In a beer tap, a hand lever works the valve through this sliding piece, which moves 4.1 mm back to pour and 1.4 mm forward to release a thin jet for foam. From the housing's front end, its 11 mm bore runs from 10.5 to 42.5 mm, with a stop at 8 mm and 2 mm vents below at 13.5 and 27 mm that must connect only at rest; the lever's rounded toe, 8.9 mm long and 5.8 mm wide, enters from above at 22.5 mm and dips 2.8 mm under the axis; the spout opens below from 32 to 42 mm; and a sprung cup with a 4 mm bore reaches from 42.5 to 48.1 mm, its rubber face at 42.1 mm, held by an M3 retainer seated at 51.5 mm and 5 mm long. The toe pushes with 85 N to pour and up to 475 N against the front stop; 20,000 a year, in beer.

Stainless 304 stands the beer; the piece is turned from bar, then milled and passivated. The barrel is 10.92 mm across, 0.08 mm under its bore, and ends at 31 mm. Behind it a 5 mm neck lets beer into the spout.

A 7 mm collar ends at 42.5 mm. It meets the cup's nose to lift the valve, and at rest presses 0.4 mm into the rubber, which shuts the foam path. That path is a groove in the 3.92 mm stem, 1.5 mm wide, 0.5 mm deep and 7.8 mm long. At rest its front end is hidden in the cup; 1.4 mm forward, both ends are open.

The toe's pocket is 9 by 6 mm with 1.6 mm corners. Its floor lies 3.2 mm under the axis, clear of the toe, and is closed, so the vents cannot feed beer upward. A flat 0.5 mm deep, from 13.9 to 27.3 mm, links the vents at rest; either movement breaks the link.

The part in FreeCAD (millimetres):

```python
"""Piston. It lies along z, which runs toward the rear; +y is up."""

import math

import FreeCAD as App
import Part
from FreeCAD import Vector

LEVER_X, PIVOT_Z = 22.5, 16
RUNNING = 0.08  # play on the diameter of running fits
STEM_THREAD = (3, 0.5)  # piston and retainer
GUIDE_D = 11
VENT_D = 2
AIR_VENT_X = 13.5
SPOUT_VENT_X = 27
PLUG_L = 8
FOAM = 5
FOAM_STROKE = PIVOT_Z * math.sin(math.radians(FOAM))
PISTON_X, PISTON_D, BARREL_END_X = PLUG_L + FOAM_STROKE, GUIDE_D - RUNNING, 31
VENT_FLAT, VENT_LAP = 0.5, (0.6, 1.3)  # a flat under the piston links the two vents at rest, and laps each by so much
VENT_FLAT_X = (AIR_VENT_X + VENT_D / 2 - VENT_LAP[0], SPOUT_VENT_X - VENT_D / 2 + VENT_LAP[1])
POCKET, POCKET_FLOOR = (9, 6, 1.6), 3.2  # length, width, corner; depth below the axis
SEAL_X = 42.1
SEAL_SQUEEZE = 0.4  # the piston's collar presses so far into the seal's face, and shuts the foam passage
NECK_D, LIFT_D, LIFT_L, LIFT_X = 5, 7, 1, SEAL_X + SEAL_SQUEEZE
GROOVE_W, GROOVE_DEPTH, GROOVE_L, GROOVE_X = 1.5, 0.5, 7.8, LIFT_X + 0.3
CUP_BORE = 4
STEM_D = CUP_BORE - RUNNING
RETAINER_X, RETAINER_L = 51.5, 5


def relief(thread):
    """Diameter and width of the groove that ends an outer thread."""
    d, pitch = thread
    return round(d - 1.4 * pitch, 1), max(1.5 * pitch, 1)


def make_piston_blank():  # z counts from the housing's front end
    d, (relief_d, relief_l), end = STEM_THREAD[0], relief(STEM_THREAD), RETAINER_X + RETAINER_L
    corners = [  # diameter, z
        (0, PISTON_X), (PISTON_D - 1, PISTON_X), (PISTON_D, PISTON_X + 0.5), (PISTON_D, BARREL_END_X), (NECK_D, BARREL_END_X + 3),
        (NECK_D, LIFT_X - LIFT_L - 2), (LIFT_D, LIFT_X - LIFT_L), (LIFT_D, LIFT_X), (STEM_D, LIFT_X), (STEM_D, RETAINER_X),
        (relief_d, RETAINER_X), (relief_d, RETAINER_X + relief_l), (d, RETAINER_X + relief_l), (d, end - 0.5), (d - 1, end), (0, end)]
    points = [Vector(diameter / 2, 0, z) for diameter, z in corners]
    profile = Part.Face(Part.makePolygon(points + points[:1]))
    blank = profile.revolve(Vector(0, 0, 0), Vector(0, 0, 1), 360)
    neck_ends = [  # both ends of the neck
        e for e in blank.Edges
        if isinstance(e.Curve, Part.Circle) and abs(e.Curve.Radius - NECK_D / 2) < 0.01]
    return blank.makeFillet(1, neck_ends)


front, rear = VENT_FLAT_X

# pocket for the lever's toe
pocket = Part.makeBox(
    POCKET[1], GUIDE_D, POCKET[0],
    Vector(-POCKET[1] / 2, -POCKET_FLOOR, LEVER_X - POCKET[0] / 2))
upright = [e for e in pocket.Edges if abs(e.tangentAt(e.FirstParameter).y) > 0.99]
pocket = pocket.makeFillet(POCKET[2], upright)

# vent flat
vent_flat = Part.makeBox(
    PISTON_D, PISTON_D, rear - front,
    Vector(-PISTON_D / 2, VENT_FLAT - 1.5 * PISTON_D, front))

# foam groove, inside the cup
r, floor = GROOVE_W / 2, STEM_D / 2 - GROOVE_DEPTH
z1, z2 = GROOVE_X + r, GROOVE_X + GROOVE_L - r  # centres of the round ends
outline = [
    Part.LineSegment(Vector(r, floor, z1), Vector(r, floor, z2)),
    Part.Arc(Vector(r, floor, z2), Vector(0, floor, z2 + r), Vector(-r, floor, z2)),
    Part.LineSegment(Vector(-r, floor, z2), Vector(-r, floor, z1)),
    Part.Arc(Vector(-r, floor, z1), Vector(0, floor, z1 - r), Vector(r, floor, z1)),
]
groove = Part.Face(Part.Wire([c.toShape() for c in outline])).extrude(
    Vector(0, 2 * GROOVE_DEPTH, 0))  # runs out above the stem

result = make_piston_blank().cut(pocket).cut(vent_flat).cut(groove)
Part.show(result)
```
